This is the starboard half of the bottom of a small cargo boat that weighs 1,670 kg laden and slams at up to 20 knots when empty; take 20 kPa. Measure from the keel line at the transom's outer face. Inboard it is welded to an 8 mm keel bar on the centreline, whose lower edge is 20 mm below the keel line to 3,500 mm forward and then curves up to about 155 mm above it at 4,330. Outboard it meets the underside of a chine strip, 785 mm out and 240 mm up as far as 1,660 mm forward; the strip then rises to 405 mm at 3,640 and 497 mm at 4,440. The transom leans aft by 12°. Frames stand at most 545 mm apart, and the stiffeners between them leave strips of at most 350 mm where the bottom is nearly flat. It lives in salt water, and ten are needed a year.

The keel and chine lines set a 17° slope aft and a bottom that sweeps up forward. With no mould, I make it one plate that only bends one way: laser-cut 5052-H32, rolled. All the bend lines are parallel, 50° off square to the keel, so plain rolls can form it without stretching the metal.

The plate is flat aft. Forward it takes three bends: 7° at 4,800 mm radius, 28° at 1,000 and 30° at 700. Even the tightest strains the surface by only 4/(2 x 700) = 0.3%.

Thickness is 4 mm. On the widest flat strip, 0.02 MPa x 350²/(2 x 4²) gives 77 MPa. That is close to what the alloy keeps beside a weld, so 20 knots is a true limit.

The long edges are cut square to the plate with a 0.15 mm root gap. The aft edge runs 10 mm past the transom, which leaves a ledge for an outside fillet weld.

The part in build123d (millimetres):

```python
"""Starboard bottom. x runs to port, y aft and z up; the keel line meets the transom's outer face at (0, 1240.6, 590)."""

import math
from functools import cache
from build123d import *

sin, cos, tan = (lambda angle, f=f: f(math.radians(angle)) for f in (math.sin, math.cos, math.tan))
X, Y, Z = Vector(1, 0, 0), Vector(0, 1, 0), Vector(0, 0, 1)
SEAM = 0.15
KEEL_Z, DEADRISE, BOTTOM_T = 590, 17, 4
BOTTOM_ROLL_Y, BOTTOM_SWEEP, BOTTOM_ROLLS = -1640, 50, [(4800, 7), (1000, 28), (700, 30)]  # rolls: (radius, angle)
CHINE_Z = 830
CHINE_ROLL_Y, CHINE_ROLLS = -420, [(12000, 9.5), (7600, -6)]
SIDE_X = 913
SIDE_T = 3
FLARE = 8
SIDE_ROLL_Y, SIDE_SWEEP, SIDE_ROLLS = -1810, 50, [(1200, 34), (2300, 22), (140, 18)]
DECK_Z = 1340
STERN_Y = 1400
RAKE = 12
KEEL_T = 8
TRANSOM_HEIGHT = 510
TANK_VENT_AT = (1320, 1200)  # overboard, in the starboard quarter: y, z
OUTLET_AT = [(-3134, 1136), (953, 1182)]


def place(origin, z=Z, x=None):
    return Location(Plane(origin, x, z) if x is not None else Plane(origin, z_dir=z))


class Rolled:
    """A plate surface of flats and rolled arcs whose straight lines are all parallel.
    s runs forward along it from the first arc, w along the straight lines, inset toward the inside."""

    def __init__(self, origin, ruling, inward, rolls, flats=(12, 12)):
        ruling = Vector(ruling).normalized()
        ahead = (ruling * ruling.Y - Y).normalized()
        self.plane = Plane(origin, ahead, ruling * math.copysign(1, ruling.cross(ahead).dot(inward)))
        self.runs, s, at, way = [(-6000, 6000, -6000 + 0j, 1 + 0j, 0)], 0, 0j, 1 + 0j
        for k, (radius, angle) in enumerate(rolls):
            for length, curve in ((radius * math.radians(abs(angle)), math.copysign(1 / radius, angle)), (flats[k] if k < len(rolls) - 1 else 1200, 0)):
                self.runs += [(s, length, at, way, curve)] * (length > 0)
                s += length
                at, way = self.along(s)

    def along(self, s):
        start, _, at, way, curve = next(r for r in reversed(self.runs) if r[0] <= s)
        turn = complex(math.cos(curve * (s - start)), math.sin(curve * (s - start)))
        return at + way * ((turn - 1) / (1j * curve) if curve else s - start), way * turn

    def at(self, s, w=0, inset=0):
        at, way = self.along(s)
        at += 1j * way * inset
        return self.plane.origin + self.plane.x_dir * at.real + self.plane.y_dir * at.imag + self.plane.z_dir * w

    def inset(self, point):
        point = point - self.plane.origin
        point = complex(point.dot(self.plane.x_dir), point.dot(self.plane.y_dir))
        _, _, at, way, curve = next((run for run, after in zip(self.runs, self.runs[1:]) if ((point - after[2]) / after[3]).real <= 0), self.runs[-1])
        local = (point - at) / way
        return 1 / curve - math.copysign(abs(local - 1j / curve), curve) if curve else local.imag

    def meet(self, inset, point, way):
        """Where the line through a point reaches this inset."""
        return point + way * solve(lambda k: self.inset(point + way * k) - inset)

    def inward(self, point):
        return Vector(*(self.inset(point + way * 0.01) - self.inset(point) for way in (X, Y, Z))).normalized()

    def profile(self, inset, w=0):
        ends = [[self.at(s + f * length, w, inset) for f in ((0, 0.5, 1) if curve else (0, 1))] for s, length, _, _, curve in self.runs]
        return [Edge.make_three_point_arc(*p) if len(p) == 3 else Edge.make_line(*p) for p in ends]

    def sheet(self, inset, to):
        one, two = self.profile(inset, -4500), self.profile(to, -4500)
        ends = Edge.make_line(one[0] @ 0, two[0] @ 0), Edge.make_line(one[-1] @ 1, two[-1] @ 1)
        return Solid.extrude(Face(Wire([*one, *two, *ends])), self.plane.z_dir * 9000)

    def edge(self, clear, inset, spans, w=0):
        """The cut, square to the plate, along which its face at this inset has clear(point) = 0. spans: s, step, s, step ... s."""
        stations = [s for a, step, b in zip(spans[::2], spans[1::2], spans[2::2]) for s in range(a, b, step)] + [spans[-1]]
        places = [(s, w := solve(lambda w: clear(self.at(s, w, inset)), w)) for s in stations]
        return Face.make_surface_from_curves(*(Edge.make_spline([self.at(s, w, inset + d) for s, w in places], parameters=stations) for d in (-7, 7)))


def solve(f, k=0):
    for _ in range(8):
        k -= f(k) / (f(k + 0.1) - f(k)) * 0.1
    return k


SIDE = Rolled((SIDE_X, SIDE_ROLL_Y, DECK_Z), (-tan(FLARE), tan(SIDE_SWEEP), -1), -X, SIDE_ROLLS)
BOTTOM = Rolled((0, BOTTOM_ROLL_Y, KEEL_Z), (cos(DEADRISE), tan(BOTTOM_SWEEP), sin(DEADRISE)), Z, BOTTOM_ROLLS)
CHINE = Rolled((0, CHINE_ROLL_Y, CHINE_Z), X, Z, CHINE_ROLLS)
transom_y = lambda z, inside=0: STERN_Y + (z - DECK_Z) * tan(RAKE) - inside / cos(RAKE)
NOTCH_Z = KEEL_Z - BOTTOM_T + TRANSOM_HEIGHT
TRANSOM = Plane((0, transom_y(NOTCH_Z), NOTCH_Z), X, (0, cos(RAKE), -sin(RAKE)))  # outer face; its y runs down from the notch
on_bottom = lambda side, up, y, inset=0: Vector(side * (up * cos(DEADRISE) - inset * sin(DEADRISE)), y, KEEL_Z + up * sin(DEADRISE) + inset * cos(DEADRISE))
hand = lambda side, v: Vector(side * v.X, v.Y, v.Z)
off_keel = lambda point: point.X - KEEL_T / 2 - SEAM
OUTLETS = [place(at := SIDE.meet(-SIDE_T, Vector(600, y, z), X), SIDE.inward(at)) * Pos(0, 0, -6) for y, z in OUTLET_AT]
TANK_VENT = place(at := hand(-1, SIDE.meet(-SIDE_T, Vector(600, *TANK_VENT_AT), X)), -hand(-1, SIDE.inward(hand(-1, at))), Y)


def plating(surface, faces, lip, cuts, inside):
    """A rolled plate that reaches past the transom by a lip, trimmed square along the cuts."""
    aft, square = TRANSOM.offset(lip), surface.plane.y_dir
    foot = surface.plane.origin + Y * ((aft.origin - surface.plane.origin).dot(aft.z_dir) / aft.z_dir.Y)
    plate = surface.sheet(*faces).split(Plane(foot, z_dir=square * aft.z_dir.dot(square) - aft.z_dir))
    for cut in cuts:
        plate = min(plate.split(cut, Keep.ALL), key=lambda part: part.distance_to(inside))
    return plate


@cache
def make_port_bottom():
    keel = BOTTOM.edge(off_keel, 0, (-6000, 400, -400, 40, 1000, 20, 2700))
    chine = BOTTOM.edge(lambda p: CHINE.inset(p) + SEAM, 0, (-2600, 200, -1600, 40, 1000, 20, 1700))
    with BuildPart() as plate:
        add(plating(BOTTOM, (0, -BOTTOM_T), 10, [keel, chine], on_bottom(1, 300, 0)))
    return plate.part


part = make_port_bottom()

with BuildPart() as piece:
    add(part.mirror(Plane.YZ))

result = piece.part
```
